- Frames the front of a wall-hung vending kiosk's cabinet and carries its door. x runs from the middle, z from the underside.
- It sits in a rim of 1.8 mm steel, 599 x 1029 outside, corner radius 75. The rim's edge has notches 20.4 wide at x = ±150, top and bottom, and at z = 260 and 770 on both sides.
- Hinge: eleven M4 screws at x = 290, from z = 113 at 77 pitch, and two 4 mm locating pins at z = 150 and 845.
- Two lock catches behind it, each held by M3 screws from the front at x = -291 and -279, at z = 192 and 832. Their arms pass forward at x = -268.5.
- Trays leave straight forward and reach x = 275. The pickup bin passes with its left edge at x = -269.
- Open door: 20 kg, 300 mm from the hinge.
- 500 a year, indoors.

The open door puts 20 x 9.81 x 0.3 = 59 N m on the hinge, about 76 N between end screws 770 mm apart. A flat frame of 1.8 mm DC01 carries that, laser cut in one piece and welded into the rim.

What must pass sets the opening. Its right edge at x = 279.5 clears the trays by 4.5. Its left edge at -271.5 clears the bin by 2.5 and the catches' arms by 3. In height it runs from 28 to 1011, with corners of 52.

Eight tabs, 20 wide, drop into the notches and locate the frame; elsewhere it stays 0.4 inside the rim. An M4 thread would have barely two and a half turns in this sheet, so the hinge holes are 5.4 for self-clinching nuts. They keep 4.6 of metal to the outer edge. The catches get plain 3.4 holes, since their threads lie behind. Cut edges are broken by 0.2, because hands pass here at every refill.

CAD program (CadQuery, mm):

```python
"""Front flange."""

import cadquery as cq

WIDTH = 599
HEIGHT = 1029
CORNER = 75
CASE = 1.8  # casing sheet
PANEL_GAP = 0.4  # round the panels that are let into a rim
EDGE_BREAK = 0.2  # blanks too large to tumble are brushed on both faces at the bench; small holes stay square
TAB_W = 20
TAB_X = (-150, 150)
TAB_Z = (260, 770)
HALF = WIDTH / 2
OPENING_X, OPENING_Z, OPENING_R = (-271.5, 279.5), (28, 1011), 52
CLEAR_M3 = 3.4
CLINCH_M4 = 4
NUT_M4 = 5.4
HINGE_SCREW_X = 290
HINGE_SCREW_Z = [113 + 77 * k for k in range(11)]
PILOT_Z = (150, 845)
PILOT_D = CLINCH_M4
LOCK_Z = (192, 832)
KEEPER_SCREW_X = (-291, -279)


def mid(pair):
    return (pair[0] + pair[1]) / 2


def span(pair):
    return abs(pair[1] - pair[0])


def across(y):
    """The upright plane parallel to the wall at y."""
    return cq.Workplane("XZ", origin=(0, y, 0))


def patch(xs, zs, radius):
    """A round-cornered sheet between two pairs of edges."""
    return (
        across(CASE)
        .center(mid(xs), mid(zs))
        .rect(span(xs), span(zs))
        .extrude(CASE)
        .edges("|Y")
        .fillet(radius)
    )


def outline(inset):
    """The cabinet's round-cornered outline, so far inside its outer face."""
    return patch((inset - HALF, HALF - inset), (inset, HEIGHT - inset), CORNER - inset)


def tabs(width):
    """Where the panels' tabs cross a rim."""
    upright = (
        across(CASE)
        .pushPoints([(x, z) for x in TAB_X for z in (CASE, HEIGHT - CASE)])
        .rect(width, 2 * CASE)
        .extrude(CASE)
    )
    sideways = (
        across(CASE)
        .pushPoints([(x, z) for x in (CASE - HALF, HALF - CASE) for z in TAB_Z])
        .rect(2 * CASE, width)
        .extrude(CASE)
    )
    return upright.union(sideways)


def panel():
    """A panel that is let into a rim."""
    return outline(CASE + PANEL_GAP).union(tabs(TAB_W))


def holes(points, diameter):
    """Round cutters through the sheet."""
    return across(CASE).pushPoints(points).circle(diameter / 2).extrude(CASE)


KEEPER_SCREWS = [(x, z) for z in LOCK_Z for x in KEEPER_SCREW_X]

flange = (
    panel()
    .cut(patch(OPENING_X, OPENING_Z, OPENING_R))
    .faces("<Y or >Y")
    .edges()
    .chamfer(EDGE_BREAK)
)

# Screw and clinch holes stay square.
flange = (
    flange
    .cut(holes([(HINGE_SCREW_X, z) for z in HINGE_SCREW_Z], NUT_M4))
    .cut(holes([(HINGE_SCREW_X, z) for z in PILOT_Z], PILOT_D))
    .cut(holes(KEEPER_SCREWS, CLEAR_M3))
)

result = flange
```
